One double gear is to serve every intermediate stage in a toy robot's three gearboxes, eight per robot and 800,000 a year, each stage reducing 2.7 to 1. It turns on a fixed 2 mm steel pin between thrust faces at least 6.4 mm apart; from that pin's axis, a 10-tooth driver of module 0.5 with +0.25 profile shift is 9.25 mm away, and the driven gear, with −0.25 shift, has 27, 30 or 40 teeth at 9.25, 10 or 12.5 mm, while in one place a single-start worm drives it instead. The first stage runs at 3,300 rpm, the last may pass 37 mN·m to a gear 3.2 mm wide, and the wheels before and after this one in the train run as little as 0.3 mm from its wheel's two faces.

A ratio of 2.7 from a 10-tooth driver means 27 teeth on the wheel, with −0.25 shift to suit the driver. The small end repeats the driver's own 10 teeth and +0.25 shift, so the same piece meshes with itself and with all the listed gears. The shift also thickens the small teeth at the root.

The small gear is 4 mm wide and the wheel 2 mm, leaving at least 0.4 mm of end play. At the last stage 37 mN·m on a 2.5 mm radius is 15 N. Over 3.2 mm of tooth, with a form factor of 0.25, that gives about 37 MPa, which acetal bears for the short time of an overload.

Acetal also runs quietly on the steel pin, in a 2.12 mm bore. Both rings of teeth are moulded in one half of the mould, so they stay concentric. The gate is in a well 0.6 mm deep in the wheel's face, on the side away from the small gear, because a stub on that face could rub the wheel before it in the train.

The model, in CadQuery:

```python
"""Compound gear."""

import math
import cadquery as cq


def polar(centre, radius, angle):
    return (centre[0] + radius * math.cos(math.radians(angle)), centre[1] + radius * math.sin(math.radians(angle)))


RUNNING_BORE = 2.12
MODULE, SHIFT, BACKLASH = 0.5, 0.25, 0.05
PINION_TEETH = 10
WHEEL_TEETH = 27
PINION_WIDTH = 4
GEAR_WIDTH = 2
GEAR_GATE = (4, 0)
GATE_WELL = (2, 0.6)


def post(spot, d, root, tip, draft):
    """A round post or core pin of diameter d at its tip, drafted toward its root."""
    flare = abs(tip - root) * math.tan(math.radians(draft))
    return cq.Workplane(obj=cq.Solid.makeCone(d / 2, d / 2 + flare, root - tip, pnt=cq.Vector(*spot, tip)))


def lead_in_bore(d, start, end, lead=0.3):
    return (
        cq.Workplane("XZ")
        .polyline([(0, start), (d / 2 + lead, start), (d / 2, start + lead), (d / 2, end - lead), (d / 2 + lead, end), (0, end)])
        .close()
        .revolve(360, (0, 0), (0, 1))
    )


def gear(teeth, shift, width, height=0):
    """An involute gear of 20 degrees, with a tooth on +x."""
    involute = lambda angle: math.tan(angle) - angle
    pressure, pitch = math.radians(20), MODULE * teeth / 2
    base, tip, root = pitch * math.cos(pressure), pitch + MODULE * (0.95 + shift), pitch - MODULE * (1.25 - shift)
    half = lambda r: math.degrees((math.pi / 2 + 2 * shift * math.tan(pressure) - BACKLASH / MODULE) / teeth + involute(pressure) - involute(math.acos(min(base / r, 1))))
    low = max(base, root + 0.05)
    outline = cq.Workplane("XY", origin=(0, 0, height))
    for k in range(teeth):
        spot = lambda r, way: polar((0, 0), r, k * 360 / teeth + way * half(r))
        outline = outline.lineTo(*spot(root, -1)) if k else outline.moveTo(*spot(root, -1))
        outline = (
            outline.lineTo(*spot(low, -1))
            .threePointArc(spot((low + tip) / 2, -1), spot(tip, -1))
            .lineTo(*spot(tip, 1))
            .threePointArc(spot((low + tip) / 2, 1), spot(low, 1))
            .lineTo(*spot(root, 1))
        )
    return outline.close().extrude(width)


(well, deep), top = GATE_WELL, PINION_WIDTH + GEAR_WIDTH

result = (
    gear(PINION_TEETH, SHIFT, PINION_WIDTH)
    .union(gear(WHEEL_TEETH, -SHIFT, GEAR_WIDTH, PINION_WIDTH))
    .cut(lead_in_bore(RUNNING_BORE, 0, top))
    .cut(post(GEAR_GATE, well, top, top - deep, draft=15))
)
```
